A hand, often wet or gloved, twists a smooth aluminium collar to lock a tripod leg. This part gives the hand its hold.

What it must fit and do:
- The collar has a waist 35 mm in diameter and 23 mm long, between two rims of 36 mm.
- Pass on 2.5 N m in either direction without slipping round the collar.
- Go on over a 36 mm rim, and not peel at its ends when pushed into a bag.
- With the legs folded, the next collar's axis is 45.9 mm away and carries the same part.
- Stay flexible from -20 to 40 °C, in sun and rain.

Supply: 6,000 a year.

A rubber sleeve can be stretched over the rim and glued into the waist. EPDM stands sun, rain and frost.

It fills the waist: 35 mm inside and 23 mm long. At 1.5 mm thick it measures 38 mm outside, so folded neighbours keep 45.9 - 38 = 7.9 mm apart. Over the last 3 mm at each end it thins to 0.8 mm. That leaves only 0.3 mm standing above the rims, so there is little edge for a bag to catch.

Thirty-two grooves, 0.6 mm deep, run lengthwise, across the direction in which the hand slips. They also lie along the mould's pull, so the part comes out of a simple compression mould.

The glue carries 2,500 / 17.5 = 143 N over 2,530 mm², or 0.06 MPa.

The model, in CadQuery:

```python
"""Upper grip."""

import cadquery as cq

COLLAR_WALL = 1.5
COLLAR_RIM = 0.5
GRIP_L = 23
GRIP_T = 1.5
GRIP_TAPER = 3
GRIP_END_T = 0.8
FLUTES = 32
FLUTE_D = 1.2
UPPER_THREAD = 33

r = UPPER_THREAD / 2 + COLLAR_WALL - COLLAR_RIM

grip = (
    cq.Workplane("XZ")
    .polyline(
        [
            (r, 0),
            (r + GRIP_END_T, 0),
            (r + GRIP_T, GRIP_TAPER),
            (r + GRIP_T, GRIP_L - GRIP_TAPER),
            (r + GRIP_END_T, GRIP_L),
            (r, GRIP_L),
        ]
    )
    .close()
    .revolve(360, (0, 0, 0), (0, 1, 0))
)

flutes = (
    cq.Workplane("XY")
    .polarArray(r + GRIP_T, 0, 360, FLUTES)
    .circle(FLUTE_D / 2)
    .extrude(GRIP_L)
)

result = grip.cut(flutes)
```
